- Closes the slot of a rodless air cylinder from inside, against 0.8 MPa, and opens as the piston group passes. Needed: 6000 a year.
- Slot, measured from the top of the 25 mm bore: chamfers run from 4.6 off centre at the bore wall to 3.2 off centre at 0.4 up; steps rise to 1.5 up; above a small lead-in the slot is 4.4 wide.
- A steel dust band lies 3.8 above the bore's top and must not be touched.
- Piston seals slide across the underside.
- Between the pistons it is led 8.2 down on 20° slopes with 25 mm bends, then pressed back, for the life of the cylinder.
- Clamped inside both end covers; 420 between their outer faces.
- Filtered air, 5 to 60 °C.

The belt must bend at every pass and still bridge the slot, so I choose urethane of 95 Shore A, extruded straight and cut to about 420.5 mm, which spans 418 mm with the dip in it. At 3.7 mm overall height, a 25 mm bend strains it about 8 %, which it takes elastically. The waves are never formed in; they travel with the table.

Pressure does the sealing. The lips lie on the chamfers and the ribs under the steps. Together they offer about 4.2 mm of bearing width, so 0.8 MPa over 9.2 mm becomes roughly 1.8 MPa there. The web is 1.6 mm thick at the legs and crowned to 2 in the middle, where it would bulge most.

With no air the belt still has to stay up. Two legs stand 0.15 mm proud of the slot walls on each side and grip lightly. Their tips taper so that they find the slot again, and end 1 mm under the dust band. The underside continues the bore's curve for the piston seals.

The part in CadQuery (millimetres):

```python
"""Seal belt 25x200, as it lies in the cylinder with the table's centre at y = -100, where the piston group leads it down.

x runs across the slot, y along the bore from the cylinder's middle, and z up from the cylinder's mounting face: the top of the bore is at z = 32.5.
"""

from math import radians, sqrt, tan
import cadquery as cq

bore = 25
axis_z = 20
dead_length = 220  # overall length less the stroke
# Tube
slot_w = 4.4
slot_step = (3.2, 0.4, 1.5)  # half width, foot and roof above the bore
slot_lead = (0.2, 0.5)  # leads the belt's legs into the slot: width, height
# Seal belt
belt_w = 9.2
belt_web = (1.6, 2)  # thickness at the legs and at its crown
belt_h = 2.8
belt_leg = 0.8
leg_tip = (0.3, 0.5)  # taper: width, height
belt_wave = (-8.2, 20, 25, 57)  # rise, angle, radius, reach
LEG_GRIP = 0.15

radius = bore / 2
bore_top = axis_z + radius
lip_z = axis_z + sqrt(radius**2 - (belt_w / 2) ** 2)

stroke = 200
table = -100
belt_span = stroke + dead_length - 2


def slope(degrees):
    return tan(radians(degrees))


def wave_corners(wave):
    """Where the belt's slope meets its level run (knee) and its middle run (crest), from the table's centre."""
    rise, angle, radius, reach = wave
    knee = reach - radius * slope(angle / 2)
    return knee, knee - abs(rise) / slope(angle)


def wave_path(corners, radius, z, centre, length):
    """A strip at height z; corners: (y from the table's centre, rise) of one half of its wave, from outside in."""
    points = [
        (0, -length / 2, z),
        *((0, centre - y, z + rise) for y, rise in corners),
        *((0, centre + y, z + rise) for y, rise in reversed(corners)),
        (0, length / 2, z),
    ]
    return cq.Wire.makePolygon([cq.Vector(*p) for p in points]).fillet(radius)


def slot_mouth():
    """The lead-in between the step's roof and the slot's wall."""
    (width, height), roof = slot_lead, bore_top + slot_step[2]
    return [(slot_w / 2 + width, roof), (slot_w / 2, roof + height)]


def belt_section(y):
    """Urethane of 95 Shore A. Lips on the slot's chamfers, ribs on its steps, a crowned web across it, and tapered legs that grip its walls when there is no air;
    the underside continues the bore."""
    step_x, step_foot, step_roof = slot_step
    (root, crown), (tip_w, tip_h) = belt_web, leg_tip
    wall, top = slot_w / 2, bore_top
    half = [
        (belt_w / 2, lip_z),
        (step_x, top + step_foot),
        (step_x - 0.1, top + step_roof),
        *slot_mouth(),
        (wall + LEG_GRIP, top + belt_h - tip_h),
        (wall + LEG_GRIP - tip_w, top + belt_h),
        (wall - belt_leg, top + belt_h),
        (wall - belt_leg - 0.1, top + root),
    ]
    left = [(-x, z) for x, z in reversed(half)]
    return (
        cq.Workplane("XZ", origin=(0, y, 0))
        .moveTo(*half[0])
        .polyline(half[1:], includeCurrent=True)
        .threePointArc((0, top + crown), left[0])
        .polyline(left[1:], includeCurrent=True)
        .threePointArc((0, top), half[0])
        .close()
    )


rise, _, bend_radius, _ = belt_wave
knee, crest = wave_corners(belt_wave)
path = wave_path([(knee, 0), (crest, rise)], bend_radius, bore_top, table, belt_span)
belt = belt_section(-belt_span / 2).sweep(path)

result = belt
```
